All cables of a rover leave its electronics box through the rear wall. The wall stands on the box's ABS base between two ABS side panels 208 mm apart, and the lid closes 115 mm above the base. From the middle of the wall's lower edge, two cable bundles pass 62 mm to each side and 33 mm up, in rubber grommets for a 20 mm hole with 25 mm flanges. The bench supply cable passes 85 mm to the left and 45.5 mm up, in a grommet for a 12 mm hole with a 16 mm flange. Both types suit a 3 mm panel. The cables are tied to an ABS bar fixed across its inner face, so hand tugs reach the wall. One a year, for indoor use in dust.

Base and sides are ABS, so an ABS wall can be joined to them with solvent cement, with no screws and no open seams for dust. The grommets call for 3 mm sheet.

The panel is a plain rectangle, 208 x 115 mm, cut on a CNC router together with its three holes, so their positions need no marking out. A laser would melt the edges that are to be cemented, and ABS gives off hydrogen cyanide under it. Holes of 20 mm take the two bundles and one of 12 mm the supply cable.

The tight spot is on the left, where the large and the small hole are 26.2 mm apart between centres. That leaves 10.2 mm of sheet between them, and the two flanges, 12.5 and 8 mm in radius, clear each other by 5.7 mm.

The model, in FreeCAD:

```python
"""Box back."""

import FreeCAD as App
import Part
from FreeCAD import Vector

PLATE = 4
ARCH_Z = 314
MOUNT_H = 15
SENSOR_Z = ARCH_Z + MOUNT_H + PLATE
SENSOR_H = 33
FRAME_Z = SENSOR_Z + SENSOR_H
POST_L = 40
DECK_Z = FRAME_Z + PLATE + POST_L
BOX_W = 220
BOX_H = 121
PANEL = 3
BOX_Z = DECK_Z + PLATE
BASE_W = BOX_W - 2 * PANEL
WALL_H = BOX_H - 2 * PANEL
GROMMET, TETHER_GROMMET = (15, 20, 25), (8, 12, 16)  # bore, hole, flange
TETHER_D = 7
TIE_BAR_Z = 456
GROMMETS_AT, TETHER_AT = [(side * 62, TIE_BAR_Z - 6) for side in (-1, 1)], (-85, TIE_BAR_Z + PANEL + TETHER_D / 2)  # across the rover, and up from the ground

width = BASE_W - 2 * PANEL
back = Part.makeBox(width, WALL_H, PANEL, Vector(-width / 2, 0, 0))
holes = [(x, z, GROMMET[1]) for x, z in GROMMETS_AT] + [(*TETHER_AT, TETHER_GROMMET[1])]
for x, z, diameter in holes:
    back = back.cut(Part.makeCylinder(diameter / 2, PANEL + 2, Vector(x, z - BOX_Z - PANEL, -1)))

result = back
Part.show(result)
```
